In the hydraulic damper of a prosthetic knee, a 22 mm piston with a glide ring and a guide band runs in this part.

Heights are from its lower seat:
- The seats below and above are 51.5 mm apart, and are drawn together with 5 kN.
- A round pilot with an O-ring enters each end by 3.5 mm. The lower one is 21.97 mm across, the upper one 22.37. Their O-rings stand out to 22.5 and 22.9 mm before they go in.
- With the knee straight, the piston's top is at 46.2 and the top of its guide band at 45.15. From there it travels 31.8 mm down. The piston itself is 21.8 mm across.
- Oil above the piston must leave sideways through a small opening that the piston shuts over its last 4 mm of upward travel.
- It stands in a 27 mm bore, and the gap round it carries returning oil.
- 150 bar inside. The piston goes in from the top.
- 400 a year.

A piston ring wants a hard, honed bore, so the tube is 42CrMo4, turned and then honed to 22 mm. At 25 mm outside the wall is 1.5 mm. 150 bar makes 118 MPa of hoop stress, and 1 mm is left all round for the returning oil. The 5 kN clamping adds about 50 MPa of compression at the thinner top end.

The top 3.5 mm is opened to 22.4 mm and tapers into the bore. This leads the piston's rings in without a cut. Since the two pilots differ, the tube also can't be fitted upside down.

A 1 mm hole is drilled through the wall 42.3 mm up. The piston's top passes it 3.9 mm before the end of travel, but the piston is 0.1 mm clear of the bore, so some oil still gets out there. The hole is fully shut only over the last 2.1 mm, when the guide band covers it, rounded edge and all, and from then on the oil has to leave another way. This allows for 0.1 mm bevels on the band and 0.1 mm of play in its groove.

That misses the 4 mm asked for, and moving the hole can't cure it alone: the band is 4 mm wide, and covers a 1 mm hole for 3 mm at most. The cure is one joint change to tube and piston. The piston's designer is asked for a band 5.6 mm wide, with its top where it is now. To make room, the piston's glide ring must sit 1.2 mm lower and its foot be 0.5 mm longer, which still clears the lower pilot by 0.36 mm. The hole then goes down to 40.3 mm, and is shut over the last 4.1 mm. It must not go down before the piston has that band: the present one would open it again over the last 1.5 mm, just where the shank should be braked.

The guide band crosses the hole's inner edge at every step, and a sharp edge would shave it. So the hole is drilled before the bore is honed, and that edge is rounded by 0.1 mm, which the model shows as a bevel.

The outer edges are broken by only 0.2 mm, to keep the seats wide. On the inner edges that would be too little for the pilots' O-rings: it would open the ends to 22.4 and 22.8 mm, 0.1 mm less than the rings measure, so the corners could nick them. The inner edge of each end therefore has a lead-in 0.4 mm wide and 0.8 mm long, which opens the ends to 22.8 and 23.2 mm. The upper seat is still 0.7 mm wide, and bears 95 MPa.

The model, in CadQuery:

```python
"""Pressure tube. Its lower seat is at z = 17."""

import cadquery as cq

EDGE = 0.4  # broken edges and lead-ins
BORE_D = 22
TUBE_D = 25
TUBE_FOOT, TUBE_TOP, PILOT_L = 17, 68.5, 3.5
TUBE_MOUTH_D, TUBE_EDGE = 22.4, 0.2  # the wider top end leads the piston's rings in, and the tube can't stand upside down
LEAD_IN_L = 0.8  # the lead-ins for the pilots' O-rings are so long, and EDGE wide
CUSHION_PORT_D, CUSHION_PORT_Z = 1, 59.3  # the piston's guide band, 4 wide, shuts it over the last 2.1 of travel; it goes down to 57.3 only with a band 5.6 wide
CUSHION_PORT_EDGE = 0.1  # its inner edge is rounded, for the guide band; drawn as a bevel

BLOCK_DECK = TUBE_TOP - PILOT_L
# the half section, from (radius, z) corners
TUBE_SECTION = [
    (BORE_D / 2 + EDGE, TUBE_FOOT),
    (TUBE_D / 2, TUBE_FOOT),
    (TUBE_D / 2, TUBE_TOP),
    (TUBE_MOUTH_D / 2 + EDGE, TUBE_TOP),
    (TUBE_MOUTH_D / 2, TUBE_TOP - LEAD_IN_L),
    (TUBE_MOUTH_D / 2, BLOCK_DECK),
    (BORE_D / 2, BLOCK_DECK - 0.8),
    (BORE_D / 2, TUBE_FOOT + LEAD_IN_L),
]

tube = (
    cq.Workplane("XZ")
    .polyline(TUBE_SECTION)
    .close()
    .revolve(360, (0, 0, 0), (0, 1, 0))
    .edges(cq.selectors.RadiusNthSelector(-1))
    .chamfer(TUBE_EDGE)
)

cushion_port = (
    cq.Workplane("YZ", origin=(TUBE_D / 2, 0, CUSHION_PORT_Z))
    .circle(CUSHION_PORT_D / 2)
    .extrude(-3)
)
bevel = cq.Solid.makeCone(
    CUSHION_PORT_D,
    0,
    CUSHION_PORT_D,
    pnt=cq.Vector(BORE_D / 2 + CUSHION_PORT_EDGE - CUSHION_PORT_D / 2, 0, CUSHION_PORT_Z),
    dir=cq.Vector(1, 0, 0),
)

result = tube.cut(cushion_port).cut(cq.Workplane(obj=bevel))
```
